Close the rod end of a grab cylinder with a removable gland that guides and seals the 50 mm chromed rod.

Datum is the barrel's end face. Going inward, the barrel has an M95 × 2 thread for 18 mm, a 4 mm relief, then the smooth 90 mm bore. An M6 set screw through the barrel's wall, 10 mm in, locks the gland's thread. An 8 mm oil port enters the bore 40 mm in and must stay open. The piston comes to within 42 mm of the end face. Outward, when the cylinder is fully retracted, the rod keeps its full diameter for only 8.8 mm before it tapers to its welded eye. The barrel is 105 mm outside.

Pressure is 250 bar, 300 at peak, on the ring between bore and rod. The rod comes out into mud and concrete dust. Dealers change the seals themselves. One per cylinder, 150 a year.

At 250 bar the ring of 4,398 mm² pushes the gland out with 110 kN. About 14 mm of the M95 × 2 thread engages, which gives roughly 53 MPa of shear. C45 takes that easily, and zinc plating protects the outer face.

The gland goes 40 mm into the barrel and stops 2 mm short of the piston. Its first 5 mm is only 76 mm across, so oil can pass from the port. The outer flange is 6 mm thick, inside the 8.8 mm before the rod's taper.

Bore, grooves, register and thread are turned in one chucking, so the rod runs true to the barrel. From the oil side the 50.5 mm bore has a 15 mm groove for guide tape, then one for a U-cup seal, then one for a wiper against the dust. An O-ring with a back-up ring seals the outside, ahead of the thread. Two 8 mm holes in the face take a pin spanner. The barrel's set screw bears on the gland's thread, which runs from 4 to about 20 mm in, and keeps it from working loose; dealers back it off before they turn the gland.

The model, in CadQuery:

```python
"""Gland. z = 0 is the end inside the barrel."""

import cadquery as cq

BORE, BARREL_D, ROD_D = 90, 105, 50
GLAND_THREAD = 95
THREAD_RELIEF = 4
NOSE_D = 76
BAND_T = 1.5
GLAND_IN, GLAND_FLANGE, GLAND_NOSE, GLAND_BORE, GLAND_RELIEF_D = 40, 6, 5, 50.5, 92
GLAND_RING_AT, GLAND_RING_W, BACK_UP_T, GLAND_RING_ROOT, GLAND_THREAD_AT = 9, 4, 1.4, 85.2, 19
ROD_BAND_AT, ROD_BAND_W = 4, 15
CUP_AT, CUP_W, CUP_D = 23, 8, 60  # rod seal groove to ISO 5597
WIPER_AT = 38
WIPER_W = 5
WIPER_D = 58
WIPER_MOUTH_D = 55.5
SPANNER_HOLE_D, SPANNER_HOLE_DEPTH, SPANNER_CIRCLE = 8, 7, 76  # in the gland
SLIP = 0.1  # on the diameter of registers and seats
GLAND_L = GLAND_IN + GLAND_FLANGE
GLAND_GROOVES = ((ROD_BAND_AT, ROD_BAND_W, ROD_D + 2 * BAND_T), (CUP_AT, CUP_W, CUP_D), (WIPER_AT, WIPER_W, WIPER_D))


def half_section(*points):
    """Half the section of a round piece, from (diameter, z) points."""
    return cq.Workplane("XZ").polyline([(d / 2, z) for d, z in points]).close()


def groove(start, width, face_d, root_d):
    return (face_d, start), (root_d, start), (root_d, start + width), (face_d, start + width)


seat = BORE - SLIP
inside = [point for start, width, d in GLAND_GROOVES for point in groove(start, width, GLAND_BORE, d)][:-1]
section = half_section(
    (GLAND_BORE, 0), (NOSE_D, 0), (NOSE_D, GLAND_NOSE), (seat - 2, GLAND_NOSE), (seat, GLAND_NOSE + 2), *groove(GLAND_RING_AT, GLAND_RING_W + BACK_UP_T, seat, GLAND_RING_ROOT),
    (seat, GLAND_THREAD_AT), (GLAND_THREAD - 3, GLAND_THREAD_AT), (GLAND_THREAD, GLAND_THREAD_AT + 1.5),
    *groove(GLAND_IN - THREAD_RELIEF, THREAD_RELIEF, GLAND_THREAD, GLAND_RELIEF_D)[:3],
    (BARREL_D, GLAND_IN), (BARREL_D, GLAND_L - 1), (BARREL_D - 2, GLAND_L), (WIPER_MOUTH_D, GLAND_L), (WIPER_MOUTH_D, WIPER_AT + WIPER_W), *reversed(inside),
)
gland = (
    section.revolve(360, (0, 0, 0), (0, 1, 0))
    .faces(">Z")
    .workplane(origin=(0, 0, GLAND_L))
    .polarArray(SPANNER_CIRCLE / 2, 0, 360, 2)
    .hole(SPANNER_HOLE_D, SPANNER_HOLE_DEPTH)
)

result = gland
```
